- Cover of the cell compartment in a bath toy; parents open it with a small screwdriver. 1,000,000 a year.
- Datum: centre of the outer face, Z into the toy, mm.
- Recess: rounded ends of radius 8.35 about (0, ±6.5), ears of radius 2.85 about (±10, 0), 2.4 deep.
- O-ring: 21 × 1, pressed against a face at z 3.15; the room for it ends at radius 7.85 about (0, ±6.5).
- Screws at (±10, 0): thread 1.7, neck 1.2, head 3.2 × 1.4. They must stay in the door and not stand proud.
- The door carries a steel plate, 0.8 thick with ends of radius 5.5, and on it a 0.3 brass link with ends of 5, both about (0, ±6.5). Each has notches 2.4 wide, centred on (0, ±10.3). The link's underside lies at z 2.6.
- Two cells, 11.6 across and centred on (0, ±6.5), press on the link with 1.6 N each. They stand on its 0.5 high dimples, so their undersides lie at z 3.4, over the notches too.
- 10 kPa of water from outside.

The O-ring needs an even squeeze all round. It lies round a spigot of radius 6.5 mm and is pressed from 1 mm to 0.75 mm between the door and the compartment's face. The spigot's outline is 67 mm long and the ring's inside 66 mm, so the ring stays on when the door comes off.

A pocket with a 1.8 mm floor takes the steel plate and the link. Two 2.2 mm studs pass through their notches and are heat-staked to 3.4 mm heads. No loose parts fall out, and the plate stiffens the door against bowing. ABS moulds and stakes well.

The screw holes are 1.4 mm. The 1.7 mm thread is driven through once, then the neck runs free and the screw can't drop out. Counterbores 1.45 mm deep sink the 1.4 mm heads. The door has 0.15 mm of play in its recess.

The part in FreeCAD (millimetres):

```python
"""Door. The door with its spigot for the O-ring; two studs are staked over the trim weight and the link."""

import FreeCAD as App
import Part
from FreeCAD import Vector

CELL_Y = 6.5
DOOR_R = 8.2
DOOR_T = 2.4
DOOR_FLOOR = 1.8
EAR_R = 2.7
GLAND_DEPTH = 0.75
SPIGOT_R = 6.5
WEIGHT_R, WEIGHT_T, WEIGHT_PLAY = 5.5, 0.8, 0.1  # trims the turtle to float almost awash; staked near its ends, it keeps the door flat on the O-ring
LINK_T = 0.3
STAKE_Y = 10.3
STAKE_D = 2.2
STAKE_HEAD_D = 3.4
STAKE_HEAD_H = 0.4
SCREW_X = 10
SCREW_HEAD_D = 3.2
SCREW_SEAT_Z = 1.45
SCREW_KEEP = 1.4
LINK_Z = DOOR_FLOOR + WEIGHT_T


def pair(x, y):
    return [(x, y), (x, -y)]


def stadium(radius, z=0, reach=CELL_Y):
    """The outline round both cells."""
    a, b = Vector(radius, -reach, z), Vector(radius, reach, z)
    c, d = Vector(-radius, reach, z), Vector(-radius, -reach, z)
    return Part.Face(Part.Wire([
        Part.LineSegment(a, b).toShape(),
        Part.Arc(b, Vector(0, reach + radius, z), c).toShape(),
        Part.LineSegment(c, d).toShape(),
        Part.Arc(d, Vector(0, -reach - radius, z), a).toShape(),
    ]))


def door_plate():
    up = Vector(0, 0, DOOR_T)
    ears = stadium(EAR_R, reach=SCREW_X).rotated(Vector(0, 0, 0), Vector(0, 0, 1), 90)
    plate = stadium(DOOR_R).extrude(up).fuse(ears.extrude(up)).removeSplitter()
    corners = [
        e for e in plate.Edges
        if abs(e.CenterOfMass.z - DOOR_T / 2) < 0.01
        and abs(abs(e.CenterOfMass.x) - DOOR_R) + abs(abs(e.CenterOfMass.y) - EAR_R) < 0.01
    ]
    return plate.makeFillet(1, corners)


STAKES_AT = pair(0, STAKE_Y)
staked = True

stud_top = LINK_Z + LINK_T

door = door_plate()
door = door.makeChamfer(0.2, [e for e in door.Edges if e.CenterOfMass.z < 0.01])

spigot = stadium(SPIGOT_R, DOOR_T).extrude(Vector(0, 0, GLAND_DEPTH))
spigot = spigot.makeChamfer(0.15, [e for e in spigot.Edges if e.CenterOfMass.z > DOOR_T + GLAND_DEPTH - 0.01])
door = door.fuse(spigot).removeSplitter()

door = door.cut(stadium(WEIGHT_R + WEIGHT_PLAY, DOOR_FLOOR).extrude(Vector(0, 0, DOOR_T)))

for way in (1, -1):
    door = door.cut(Part.makeCylinder(SCREW_KEEP / 2, DOOR_T + 2, Vector(way * SCREW_X, 0, -1)))
    door = door.cut(Part.makeCylinder(SCREW_HEAD_D / 2 + 0.15, SCREW_SEAT_Z + 1, Vector(way * SCREW_X, 0, -1)))

stud_h = stud_top - DOOR_FLOOR + (0 if staked else STAKE_HEAD_H * (STAKE_HEAD_D / STAKE_D) ** 2)
for x, y in STAKES_AT:
    stud = Part.makeCylinder(STAKE_D / 2, stud_h, Vector(x, y, DOOR_FLOOR))
    if staked:
        stud = stud.fuse(Part.makeCylinder(STAKE_HEAD_D / 2, STAKE_HEAD_H, Vector(x, y, stud_top)))
    door = door.fuse(stud)

result = door.removeSplitter()
Part.show(result)
```
